- Runner on which one side of a 550 g quadcopter lands, on hall floors and short grass.
- It slides from the nose through two sleeves, each 7.6 mm long with a 3.2 mm bore, centred at y = −29 and 32.5 (y to the tail). A small screw presses on it in each.
- Just outside each sleeve sits a rubber ring, out to y = −37.6 and 41.1, which touches the ground.
- Each end is closed by a plug that reaches 4 mm into a 2 mm bore.
- Worst load: 13.5 N upward at one point midway between the sleeves, as from a stone.
- The front must ride over mat edges. 6,000 a year.

The sleeves and plugs call for a 3 mm tube with a 2 mm bore. I take it in 5052-H32, an aluminium that bends well.

The stone decides the strength. Over the 61.5 mm between sleeves it gives 13.5 × 61.5 / 4 = 208 N·mm. The tube's section modulus is 2.13 mm³, so the stress is 98 MPa, about half of yield.

From y = −41, which is 3.4 mm ahead of the front ring, the nose bends up 30° on a 12 mm radius. It then runs straight for 6.5 mm, so the plug sits in a round, unbent bore. Behind, the tube is straight to y = 48, past the rear ring. One cut of about 102 mm and one bend make the part, and the straight tail passes both sleeves.

The model, in build123d:

```python
"""Skid. Its origin lies on the tube's axis, where the bend begins."""

from math import cos, radians, sin
from build123d import *

SKID_D, SKID_WALL = 3, 0.5
SKID_BEND_Y, SKID_BEND_R, SKID_RISE, SKID_NOSE_L = -41, 12, 30, 6.5
SKID_REAR = 48


def along(start, angle, run, aside=0.0):
    """The point that lies run from start in the direction angle, and aside to the left of that line."""
    a = radians(angle)
    return start[0] + run * cos(a) - aside * sin(a), start[1] + run * sin(a) + aside * cos(a)


SKID_STRAIGHT = SKID_REAR - SKID_BEND_Y
SKID_BEND_END = along((0, SKID_BEND_R), -90 - SKID_RISE, SKID_BEND_R)
SKID_NOSE = along(SKID_BEND_END, 180 - SKID_RISE, SKID_NOSE_L)

with BuildPart() as skid:
    with BuildLine(Plane.YZ):
        Line((SKID_STRAIGHT, 0), (0, 0))
        TangentArc((0, 0), SKID_BEND_END, tangent=(-1, 0))
        Line(SKID_BEND_END, SKID_NOSE)
    with BuildSketch(Plane.XZ.offset(-SKID_STRAIGHT)):
        Circle(SKID_D / 2)
        Circle(SKID_D / 2 - SKID_WALL, mode=Mode.SUBTRACT)
    sweep()

result = skid.part
```
